At the bottom of a fan's guard, a catch keeps front and rear halves together; the owner opens it with a finger for cleaning. It swings on the plastic band round the rim. Datum is the hinge axis, which runs across the fan. The band has two lugs with 2.5 mm sockets, open to the front, 6.8 mm apart inside and 13.8 mm outside, and a notch 6.6 mm wide in its rear edge. Over the hinge the band has a lobe, whose flat underside lies 1.6 mm above the axis; the lugs reach 2.7 mm below the axis. The rear rim wire, 3 mm steel with a 60 µm coat, runs parallel to the hinge, 9.1 mm above and 5.9 mm behind it. The catch swings up behind this wire, between two guard spokes that leave 9 mm. The front guard weighs about 0.3 kg and also hangs on a hook at the top, so about 2 N comes here. Indoors; 200,000 a year.

Little force but repeated bending points to polypropylene, which stands being snapped many times. The jaw is 6 mm wide, so it passes the band's notch and leaves about 1.5 mm to the spoke on each side.

It reaches up behind the wire and hooks over it, with a seat of 1.56 mm radius that wraps 125 degrees. The hook's tip swings 11.5 mm from the hinge, while the far side of the coated wire lies 12.4 mm from it. The jaw must therefore spring by about 0.9 mm to close, and that is what keeps it shut.

Pins of 2.4 mm stand out 4 mm on each side and snap into the lugs from the front. A tab 18 mm wide and 2 mm thick under the jaw gives the finger a hold.

The clip is injection moulded and parted down its middle. Jaw and hook are one profile drawn sideways, so the hook needs no slide.

The part in FreeCAD (millimetres):

```python
"""Guard clip. Hinged under the band's lobe: its jaw swings up behind the rear rim wire and snaps round it.

The origin is the middle of the guard's rim, y up and z to the front; the hinge axis runs along x at y = -186.6, z = 3.
"""

import FreeCAD as App
import Part
from FreeCAD import Vector
from math import cos, radians, sin, tan

RIM_R = 177.5
RIM_WIRE = 3
SPOKE_WIRE = 1.4
WELD_SET = 0.02
CURL = (RIM_WIRE + SPOKE_WIRE) / 2 - WELD_SET  # each spoke ends in a curl round its rim wire
CURL_Z = SPOKE_WIRE / 2
RIM_WIRE_Z = CURL_Z + CURL
LOBE_R = 185
CLIP_R = 191.4
CLIP_W = 18
CLIP_JAW = 6
CLIP_WRAP = 125
HINGE_R, HINGE_Z, HINGE_D, HINGE_LUG = 186.6, 3, 2.4, 3.5


def on_wire(r, angle):
    """The point (y, z) at a radius and angle round the rim wire."""
    return r * cos(radians(angle)) - RIM_R, r * sin(radians(angle)) - RIM_WIRE_Z


def rib_section(length, width, radius, less=0):
    """A rib's rounded section, drawn in by less all round."""
    y, z, r = width / 2 - less, length / 2 - less, radius - less
    k = r * (1 - cos(radians(45)))
    return Part.Wire([
        Part.LineSegment(Vector(0, r - y, -z), Vector(0, y - r, -z)).toShape(),
        Part.Arc(Vector(0, y - r, -z), Vector(0, y - k, k - z), Vector(0, y, r - z)).toShape(),
        Part.LineSegment(Vector(0, y, r - z), Vector(0, y, z - r)).toShape(),
        Part.Arc(Vector(0, y, z - r), Vector(0, y - k, z - k), Vector(0, y - r, z)).toShape(),
        Part.LineSegment(Vector(0, y - r, z), Vector(0, r - y, z)).toShape(),
        Part.Arc(Vector(0, r - y, z), Vector(0, k - y, z - k), Vector(0, -y, z - r)).toShape(),
        Part.LineSegment(Vector(0, -y, z - r), Vector(0, -y, r - z)).toShape(),
        Part.Arc(Vector(0, -y, r - z), Vector(0, k - y, k - z), Vector(0, r - y, -z)).toShape(),
    ])


JAW_Z = -RIM_WIRE_Z - RIM_WIRE / 2

wire, web = RIM_WIRE / 2 + 0.06, HINGE_R - LOBE_R - 0.1
tip_y, tip_z = on_wire(wire, CLIP_WRAP - 90)
nose, back = 4.2 - RIM_R, JAW_Z - 3


def jaw_point(y, z):
    """A point on the jaw's left side."""
    return Vector(-CLIP_JAW / 2, y, z)


front = Part.makePolygon([
    jaw_point(web - HINGE_R, HINGE_Z),
    jaw_point(web - HINGE_R, -RIM_WIRE_Z - wire),
    jaw_point(-RIM_R, -RIM_WIRE_Z - wire),
])
wrap = Part.Arc(
    jaw_point(-RIM_R, -RIM_WIRE_Z - wire),
    jaw_point(*on_wire(wire, CLIP_WRAP / 2 - 90)),
    jaw_point(tip_y, tip_z),
).toShape()
lip = Part.makePolygon([
    jaw_point(tip_y, tip_z),
    jaw_point(tip_y + 1.9, tip_z + 0.9),
    jaw_point(nose, tip_z),
    jaw_point(nose, back + 2.5),
])
nose_round = Part.Arc(
    jaw_point(nose, back + 2.5),
    jaw_point(nose - 2.5 + 2.5 * cos(radians(45)), back + 2.5 - 2.5 * sin(radians(45))),
    jaw_point(nose - 2.5, back),
).toShape()
rear = Part.makePolygon([
    jaw_point(nose - 2.5, back),
    jaw_point(1 - CLIP_R, back),
    jaw_point(1 - CLIP_R, JAW_Z),
    jaw_point(-HINGE_R - web, JAW_Z),
    jaw_point(-HINGE_R - web, HINGE_Z),
])
knuckle = Part.Arc(
    jaw_point(-HINGE_R - web, HINGE_Z),
    jaw_point(-HINGE_R, HINGE_Z + web),
    jaw_point(web - HINGE_R, HINGE_Z),
).toShape()

profile = Part.Wire([*front.Edges, wrap, *lip.Edges, nose_round, *rear.Edges, knuckle])
clip = Part.Face(profile).extrude(Vector(CLIP_JAW, 0, 0))

hinge_length = CLIP_JAW + 2 * HINGE_LUG + 1
hinge = Part.makeCylinder(
    HINGE_D / 2, hinge_length, Vector(-hinge_length / 2, -HINGE_R, HINGE_Z), Vector(1, 0, 0)
)

# finger tab
draft = CLIP_W / 2 * tan(radians(0.65))
root = rib_section(10.5, 2, 0.8).translated(Vector(0, 1 - CLIP_R, -6))
end = rib_section(10.5, 2, 0.8, draft).translated(Vector(CLIP_W / 2, 1 - CLIP_R, -6))
tab = Part.makeLoft([root, end], True, True)

result = clip.fuse([hinge, tab, tab.mirror(Vector(0, 0, 0), Vector(1, 0, 0))]).removeSplitter()
Part.show(result)
```
